In a fan's terminal, each pole joins a soldered motor core to a wire that the installer pushes in. Three poles a fan make 300,000 pieces a year.

Origin: the middle of the pole, on the pedestal that the piece stands on; x along the pocket, z up.

- Pocket: 10.3 mm along x, 4.7 mm wide, 14.7 mm high, closed on top.
- Installer's wire: comes down at x = 3.1, bared for 12 mm.
- A separate leaf spring, 4.4 mm wide, presses the wire toward +x with about 8 N. The piece must take that force and the spring's reaction, so that the plastic isn't loaded.
- Motor core: 0.5 mm², arrives low down from +x. It must hold mechanically before it is soldered.
- Current 0.21 A at 230 V, behind a 2 A fuse.

A U shape closes the spring's force within the metal: one leg backs the spring and the other backs the wire. The inside is 8.5 mm wide and the legs are 14.5 mm high, which just fits the pocket.

I stamp it from 0.8 x 4.5 mm brass strip and bend it at an inner radius of 0.8 mm, one thickness, which C260 takes. At this number a progressive tool pays. Tin goes on after bending, for the solder and for a clean contact with copper.

An eye of 1.2 mm in the base, 0.8 mm off centre, lets the motor core be hooked through before soldering, so the joint doesn't hang on solder alone.

Current doesn't decide the section. Even beside the eye, (4.5 - 1.2) x 0.8 = 2.6 mm² carries 0.21 A, or 0.08 A/mm². The thickness is there for stiffness.

The model, in OpenSCAD:

```openscad
// Contact.

$fn = 96;

CONTACT_T = 0.8;
CONTACT_W = 4.5;
CONTACT_GAP = 8.5;
CONTACT_H = 14.5;
EYE_X = 0.8;
EYE_D = 1.2;
eps = 0.01;

// Centred on x, standing on y = 0
module rounded_from_foot(w, h, r) {
    translate([0, h / 2])
        offset(r = r)
            square([w - 2 * r, h - 2 * r], center = true);
}

module profile() {
    intersection() {
        difference() {
            rounded_from_foot(CONTACT_GAP + 2 * CONTACT_T, 2 * CONTACT_H, 2 * CONTACT_T);
            translate([0, CONTACT_T])
                rounded_from_foot(CONTACT_GAP, 2 * CONTACT_H, CONTACT_T);
        }
        translate([-CONTACT_GAP, 0])
            square([2 * CONTACT_GAP, CONTACT_H]);
    }
}

difference() {
    rotate([90, 0, 0])
        linear_extrude(height = CONTACT_W, center = true)
            profile();
    // the motor's lead is hooked through this eye, then soldered
    translate([EYE_X, 0, -eps])
        cylinder(d = EYE_D, h = CONTACT_T + 2 * eps);
}
```
